The rear cap of a servo motor: it covers the encoder, carries the signal connector, and takes the knocks in a parcel.

Zero is the cap's sealing face, plus is rearward, and x points to the side where the signal cable leaves. A 1.5 mm sponge gasket lies under it, to be squeezed to 1 mm and no further. M3 screws hold it at (40, 24) and every quarter turn. M4 screw heads, 7 mm across, stand at (24, 40) and every quarter turn; they must stay reachable with the cap on. The encoder inside is 71 mm across up to 5.5 mm, then 67, and its plug reaches 25.3.

The connector is a male 15-way D-sub, facing +x, with jack screws 33.3 mm apart. Its splash cover bolts flat over it with two M4 screws 55 mm apart. The end may reach 70 mm. 20,000 a year.

Glass-filled nylon takes a knock and costs little at this volume. The cap is parted at its sealing face, and one slide forms everything on the connector's side.

The base follows the 90 mm body and is 4.2 thick. At the M3 screws, feet 1 mm high stop the gasket once it is squeezed by a third, and the screws seat 4.5 mm up in raised ears. Windows of 7.6 mm leave the M4 heads free.

A drum 76.8 mm across clears the encoder and its plug, with walls of about 2.5 mm. On it stands the connector's block, which ends at 54.7. The D-sub lies at the floor of a pocket 42 x 17 mm and 13.8 deep, so a blow lands on the block and not on the pins. Its cut-out is the standard 28.8 x 11.4. Two 5.92 mm holes beside the pocket take inserts for the cover's screws. The holes break through to the inside, so the inserts must have closed ends, or water creeps in along the threads. Pads inside keep the jack screws' nuts from turning.

The model, in build123d:

```python
"""Encoder cap."""

from math import cos, radians, sin, tan
from build123d import *

FRAME = 90
NOTCH, LOBE_R, NOTCH_R = 29, 5, 7  # the corners are notched to clear the mounting bolts
LOBE_A, LOBE_B = FRAME / 2 - LOBE_R, NOTCH - LOBE_R
DRAFT = 0.6
CLEAR = {2: 2.4, 2.5: 2.9, 3: 3.4, 4: 4.5, 6: 6.6}


def turn(point, angle):
    a = radians(angle)
    return (point[0] * cos(a) - point[1] * sin(a), point[0] * sin(a) + point[1] * cos(a), *point[2:])


def around(point, count, start=0):
    return [turn(point, start + k * 360 / count) for k in range(count)]


def slope(length, angle=DRAFT):
    return length * tan(radians(angle))


TIE_AT = around((LOBE_A, LOBE_B), 4)  # tie bolts, and over them the cap's screws
MOUNT_AT = around((LOBE_B, LOBE_A), 4)  # the encoder's screws
GASKET_GAP = 1
FOOT_D = 6.6
CAP_BASE, CAP_EAR_H, CAP_BORE_D, CAP_WINDOW_D = 4.2, 9.2, 7.2, 7.6
CAP_SEAT, CAP_WALL, END_WALL, CAP_PAD = 4.5, 2.3, 3.2, 4.4
DRUM_R, DRUM_H, DRUM_ROOT_R = 38.4, 29, 2.5
BLOCK_R, BLOCK_FLAT, BLOCK_EDGE, CAP_H, BLOCK_BLEND = 36.8, -4.8, -21, 54.7, 0.5
BLOCK_SLOPE = 30  # the far side of the block falls away
PANEL_X, PANEL_W, PANEL_L, PANEL_DEPTH = -13.5, 10, 58, 1.2
POCKET_Y, POCKET_Z, POCKET_L, POCKET_W, POCKET_FLOOR = -2, 43, 42, 17, -18.6
COVER_INSERT, COVER_PITCH = (4, 6, 6), 55
DSUB_PITCH = 33.3
DSUB_CUTOUT, JACK_SLOT = (28.8, 11.4), 3.2  # the standard's cut-out, slotted out to the jack screws
JACK_NUT = (3, 5.5, 2.4)
COVER_AT = [POCKET_Y + k * COVER_PITCH / 2 for k in (-1, 1)]
JACK_AT = [POCKET_Y + k * DSUB_PITCH / 2 for k in (-1, 1)]
FAR = 70  # beyond every corner
CUT = Mode.SUBTRACT


def outline(corners):
    """A face from corners (x, y) or (x, y, radius)."""
    with BuildSketch() as sketch:
        Polygon(*[c[:2] for c in corners], align=None)
        for c in corners:
            if len(c) > 2:
                fillet(sketch.vertices().sort_by_distance((*c[:2], 0))[0], c[2])
    face = sketch.face()
    return face if face.normal_at().Z > 0 else -face


def rectangle(x0, x1, y0, y1, r=0):
    return outline([(x, y, r) if r else (x, y) for x, y in ((x0, y0), (x1, y0), (x1, y1), (x0, y1))])


def lobed(inset=0):
    half, notch = FRAME / 2 - inset, NOTCH - inset
    corner = [(half, notch, LOBE_R - inset), (notch, notch, NOTCH_R + inset), (notch, half, LOBE_R - inset)]
    return outline([turn(c, 90 * k) for k in range(4) for c in corner])


def drafted(face, z0, z1, angle=DRAFT):
    """The face at z0, narrowing toward z1."""
    solid = Solid.extrude_taper(face if face.normal_at().Z > 0 else -face, (0, 0, abs(z1 - z0)), angle)
    return Pos(0, 0, z0) * (solid if z1 > z0 else solid.mirror(Plane.XY))


def turned(profile):
    """A body of revolution about z from corners (r, z) or (r, z, radius)."""
    return Solid.revolve(Plane.XZ * outline(profile), 360, Axis.Z)


def pins(places, d, z0, z1, angle=0):
    """Round bosses or holes, d across at z0 and narrowing toward z1."""
    pin = turned([(0, z0), (d / 2, z0), (d / 2 - slope(abs(z1 - z0), angle), z1), (0, z1)])
    return [Pos(x, y) * pin for x, y in places]


def sideways(x, y, z):
    """A place whose own z points along +x, to the connector's side."""
    return Location(Plane((x, y, z), x_dir=(0, 1, 0), z_dir=(1, 0, 0)))


def segment(inset):
    with BuildSketch() as sketch:
        Circle(BLOCK_R - inset)
        with Locations((BLOCK_FLAT + slope(POCKET_Z - DRUM_H) - inset, 0)):
            Rectangle(FAR, 2 * FAR, align=(Align.MIN, Align.CENTER), mode=CUT)
    return sketch.face()


def block(inset, z0, z1):
    """The connector block, or the room in it."""
    with BuildPart() as part:
        add(drafted(segment(inset), z0, z1))
        normal = Vector(-sin(radians(BLOCK_SLOPE)), 0, cos(radians(BLOCK_SLOPE)))
        split(bisect_by=Plane(Vector(BLOCK_EDGE, 0, CAP_H) - normal * inset, z_dir=normal), keep=Keep.BOTTOM)
        if not inset:
            fillet(part.edges().filter_by(lambda e: e.center().Z > z0 + 1), BLOCK_BLEND)
    return part.part


def cap_room():
    inside, roof = DRUM_R - CAP_WALL - 0.3, CAP_H - END_WALL
    half = POCKET_L / 2 + CAP_WALL
    with BuildPart() as room:
        add(turned([(0, 0), (inside + 0.4, 0), (inside, 0.5), (inside - slope(DRUM_H), DRUM_H - CAP_WALL, 0.6), (0, DRUM_H - CAP_WALL)]))
        add(block(CAP_WALL, DRUM_H - CAP_WALL - 1, roof))
        add(drafted(rectangle(POCKET_FLOOR - CAP_WALL, 0, POCKET_Y - half, POCKET_Y + half, 1.5), CAP_H, POCKET_Z - POCKET_W / 2 - CAP_WALL), mode=CUT)
        for y in COVER_AT:
            add(drafted(rectangle(BLOCK_FLAT - CAP_PAD, 0, y - 5.2, y + 5.2, 1), CAP_H, POCKET_Z - 5), mode=CUT)
        for y in JACK_AT:
            add(drafted(rectangle(POCKET_FLOOR - CAP_PAD, POCKET_FLOOR, y - 1.8, y + 1.8, 1), CAP_H, POCKET_Z + JACK_NUT[1] / 2 + 0.1), mode=CUT)  # keeps the nut from turning
    return room.part


def cap_pocket():
    """What the mould's slide forms: the pocket, the D-sub's cut-out and the holes of the inserts."""
    depth = BLOCK_FLAT - POCKET_FLOOR
    with BuildSketch() as cutout:
        RectangleRounded(*DSUB_CUTOUT, 2)
        SlotCenterToCenter(DSUB_PITCH, JACK_SLOT)
    with BuildPart() as part:
        add(drafted(rectangle(-POCKET_L / 2, POCKET_L / 2, -POCKET_W / 2, POCKET_W / 2, 0.5), 1, -depth))
        add(drafted(cutout.face(), -depth, -depth - CAP_WALL - 0.1))
        add(pins([(y - POCKET_Y, 0) for y in COVER_AT], COVER_INSERT[1] - 0.08, 1, -CAP_PAD - 0.3))
    return sideways(BLOCK_FLAT, POCKET_Y, POCKET_Z) * part.part


with BuildPart() as part:
    add(drafted(lobed(), 0, CAP_BASE))
    fillet(part.edges().group_by(Axis.Z)[-1], 0.5)
    add(turned([(0, 1), (DRUM_R + DRUM_ROOT_R + 0.5, 1), (DRUM_R + DRUM_ROOT_R + 0.5, CAP_BASE), (DRUM_R, CAP_BASE, DRUM_ROOT_R),
                (DRUM_R - slope(DRUM_H - CAP_BASE, 0.9), DRUM_H, 0.5), (0, DRUM_H)]))
    ear = LOBE_R - 0.02
    add([Pos(x, y) * turned([(0, 0.5), (ear, 0.5), (ear - slope(CAP_EAR_H), CAP_EAR_H, 0.4), (0, CAP_EAR_H)]) for x, y in TIE_AT])
    add(pins(TIE_AT, FOOT_D, 0, -GASKET_GAP, 5))
    rib = drafted(rectangle(DRUM_R - 1.5, Vector(TIE_AT[0]).length - LOBE_R + 0.8, -0.8, 0.8), 1, CAP_EAR_H - 0.5)
    add([Rot(0, 0, Vector(1, 0).get_signed_angle(Vector(p), Vector(0, 0, 1))) * rib for p in TIE_AT])
    add(block(0, DRUM_H - 1, CAP_H))
    with BuildSketch(mode=Mode.PRIVATE) as panel:
        with Locations((PANEL_X, 0)):
            RectangleRounded(PANEL_W, PANEL_L, 0.8)
    add(drafted(panel.face(), CAP_H, CAP_H - PANEL_DEPTH, 5), mode=CUT)
    add(cap_room(), mode=CUT)
    add(cap_pocket(), mode=CUT)
    add(pins(TIE_AT, CAP_BORE_D, CAP_EAR_H, CAP_SEAT, 1) + pins(TIE_AT, CLEAR[3] + 0.1, CAP_SEAT, -GASKET_GAP, DRAFT), mode=CUT)
    add(pins(MOUNT_AT, CAP_WINDOW_D, CAP_BASE, 0, DRAFT), mode=CUT)

result = part.part
```
